A mower's cutter hub turns at 3,100 rpm and needs a carrier for three free-swinging blades. Datum: the hub's lower face, on the axis, down positive.

- Hub: face 44 mm across, spigot 14 mm across and 2.5 mm long, three M4 threads at radius 15 mm. A screw head and washer under the spigot reach down to 6.6 mm.
- Blades: 35 x 18 x 0.6 mm, 2.6 g, with the pivot eye 9 mm from one end. They must cut 180 mm across, with their lower face at 9.5 mm, and be able to fold right back under the carrier.
- Each blade turns on an M4 shoulder screw, which owners undo many times. Its shoulder is 4.9 mm across and 1.2 mm long, and bears on the mouth of the carrier's thread. Its thread is 6.5 mm long.
- Torque: 0.2 Nm peak. Stones and roots strike the blades.
- Above: a fixed cover, 3 mm over the datum beyond radius 57 mm.
- Wet grass.
- 60,000 a year.

At 3,100 rpm each blade pulls outward with 0.0026 x 0.0725 x 325² = 20 N, and the disc's own rim stress is under 1 MPa. Plastic is enough, so the disc is moulded in PA6-GF30, which is tough when a blade hits a stone.

A cut of 180 mm puts the pivots at 64 mm. The disc ends at 76 mm, so the blades stand out by 14 mm.

The plate is 2.5 mm thick and dished: its middle lies 5.8 mm higher than its rim. The heads of the middle screws stay up inside the dish, above the blades, and a blade can fold back under the flat outer part with 0.6 mm to spare. A 2 mm lip at the rim and six ribs stiffen it.

Screws that are often undone would wear out a plastic thread. Three bosses, 10 mm across at the top, therefore have 5.6 mm holes for knurled M4 brass inserts, 6.3 mm across the knurl and 6 mm long, which are melted in. The knurl bites 0.35 mm into the plastic on each side. A slimmer insert of 5 mm in a 4.92 mm hole would bite only 0.04 mm, and could turn or pull out, and its blade with it. The bosses keep 2.2 mm of wall round the holes. The middle hole, 14.1 mm, centres the disc on the hub's spigot.

CAD program (build123d, mm):

```python
"""Blade disc. z points up from the blades' lower face; the hub's lower face is at z = 9.5."""

import math
from build123d import *

CUT = Mode.SUBTRACT
DRAFT = 1
INSERT_HOLE = 5.6  # for melted-in M4 inserts, 6.3 across the knurl and 6 long
BLADE_R = 64
BLADES = 3
DISC_R, DISC_Z, HUB_SCREW_R, CUTTER_HUB_Z = 76, (1.2, 7), 15, (9.5, 15.5, 24.5)


def slope(degrees):
    return math.tan(math.radians(degrees))


def polar(r, degrees):
    return r * math.cos(math.radians(degrees)), r * math.sin(math.radians(degrees))


def lines(*points):
    return [Edge.make_line(a, b) for a, b in zip(points, points[1:])]


def cone(x, y, z0, z1, d, draft=DRAFT):
    """A round boss or hole that is d across at z1 and widens toward z0."""
    plane = Plane((x, y, z0), z_dir=(0, 0, 1 if z1 > z0 else -1))
    if not draft:
        return Solid.make_cylinder(d / 2, abs(z1 - z0), plane)
    return Solid.make_cone(d / 2 + abs(z1 - z0) * slope(draft), d / 2, abs(z1 - z0), plane)


def pad(xs, ys, z0, z1, r=0, draft=DRAFT):
    """A block with round corners that spans xs and ys at z1 and widens toward z0."""
    wires = []
    for z, grow in ((z0, abs(z1 - z0) * slope(draft)), (z1, 0)):
        wire = Wire.make_rect(abs(xs[1] - xs[0]) + 2 * grow, abs(ys[1] - ys[0]) + 2 * grow, Plane(((xs[0] + xs[1]) / 2, (ys[0] + ys[1]) / 2, z)))
        wires.append(Face(wire).fillet_2d(r + grow, wire.vertices()).outer_wire() if r else wire)
    return Solid.make_loft(wires, ruled=True) if draft else Solid.extrude(Face(wires[0]), (0, 0, z1 - z0))


def turned(*profile, x=0, y=0):
    """A profile (r, z), revolved about an upright axis."""
    return Solid.revolve(Plane.XZ * Face(Wire(lines(*profile, profile[0]))), 360, Axis.Z).translate((x, y, 0))


def hub_screws():
    return [polar(HUB_SCREW_R, 60 + 120 * k) for k in range(3)]


def blade_pivots():
    return [polar(BLADE_R, k * 360 / BLADES) for k in range(BLADES)]


(z0, z1), w = DISC_Z, CUTTER_HUB_Z[0] - DISC_Z[1]
with BuildPart() as disc:
    add(turned((7.05, z1), (25, z1), (40, z0), (DISC_R, z0), (DISC_R - 0.1, z0 + w + 2), (DISC_R - 2, z0 + w + 2), (DISC_R - 2.1, z0 + w), (40.5, z0 + w), (25.5, z1 + w), (7.05, z1 + w)))
    add([cone(x, y, z0 + 1, z0 + 7.5, 10) for x, y in blade_pivots()])
    add([Rot(0, 0, 60 * k) * pad((31, BLADE_R - 4 if k % 2 == 0 else DISC_R - 1.5), (-0.8, 0.8), z0 + 1, z0 + w + 1.6) & turned((36, z0 + 2), (DISC_R, z0 + 1), (DISC_R, 12), (36, 12)) for k in range(6)])
    add([cone(x, y, z0 - 1, z0 + 9, INSERT_HOLE, 0) for x, y in blade_pivots()] + [cone(x, y, z1 - 1, z1 + 4, 4.3, 0) for x, y in hub_screws()], mode=CUT)

result = disc.part
```
